A small air cylinder presses a round brake shoe up against a fixed disc, and this part carries both on the turning hub of a tool wrist. The hub's underside is 78 mm across, lies 21.7 mm below the disc's face and takes six M6 screws on a 63 mm circle. A 48.3 mm stem hangs from the hub's centre and must pass through. The cylinder is 52 mm square with screws on a 40 mm square. It is centred 70 mm from the wrist's axis, with its face between 26 and 31 mm below the disc. The shoe, 27.7 mm in diameter, pushes with 480 N and drags with 216 N; this part must guide it sideways. Needed each year: 150.

The hub's underside and the cylinder's face are parallel and only a few millimetres apart in height, so one flat plate between them is enough. It is laser-cut from 6.35 mm S355, which puts the cylinder's face 28 mm below the disc.

A round end of 41 mm radius covers the hub, and a 52 mm wide tongue runs out to the cylinder's far edge. The brake pulls the tongue down, away from the hub, so it bends at the nearest hub screw: 480 N × 38.5 mm on the section through that screw's hole gives 60 MPa, well under the steel's 355.

The shoe slides in a 28 mm window with 0.3 mm of play. The window's edge is there to take the drag and spare the cylinder's rod. A 49.1 mm hole clears the stem.

Four M5 threads hold the cylinder, and six 6.6 mm holes let the hub's screws clamp the plate. It is tumbled and zinc plated.

CAD program (build123d, mm):

```python
"""Wrist brake arm. The origin is on the wrist's axis at the hub's underside; +z points down, away from the disc, and +x toward the cylinder."""

import math
from build123d import *

T6 = 6.35
CLEAR = {4: 4.5, 5: 5.5, 6: 6.6, 8: 9, 10: 11, 12: 13.5, 14: 15.5, 16: 18}
PAD_WINDOW = 28
PAD_INSET = 15  # from the rim of a disc
WRIST_BRAKE_W = 52
WRIST_BRAKE_HOLES = 40
WRIST_DISC_D = 170
WRIST_BRAKE_TURN, WRIST_BRAKE_R = 200, WRIST_DISC_D / 2 - PAD_INSET
HUB_D = 78
HUB_PCD = 63
STEM_D = 48.3


def cos(a):
    return math.cos(math.radians(a))


def sin(a):
    return math.sin(math.radians(a))


def polar(r, a):
    return r * cos(a), r * sin(a)


HUB_SCREWS = [polar(HUB_PCD / 2, WRIST_BRAKE_TURN + 60 * k) for k in range(6)]

with BuildPart() as p:
    with BuildSketch() as outline:
        Circle(HUB_D / 2 + 2)
        Rectangle(WRIST_BRAKE_R + WRIST_BRAKE_W / 2, WRIST_BRAKE_W, align=(Align.MIN, Align.CENTER))
        fillet(outline.vertices().group_by(Axis.X)[-1], 5)
    extrude(amount=T6)
    Hole(STEM_D / 2 + 0.4)
    with PolarLocations(HUB_PCD / 2, len(HUB_SCREWS)):
        Hole(CLEAR[6] / 2)
    with Locations((WRIST_BRAKE_R, 0)):
        Hole(PAD_WINDOW / 2)
        with GridLocations(WRIST_BRAKE_HOLES, WRIST_BRAKE_HOLES, 2, 2):
            Hole(5 / 2)

result = p.part
```
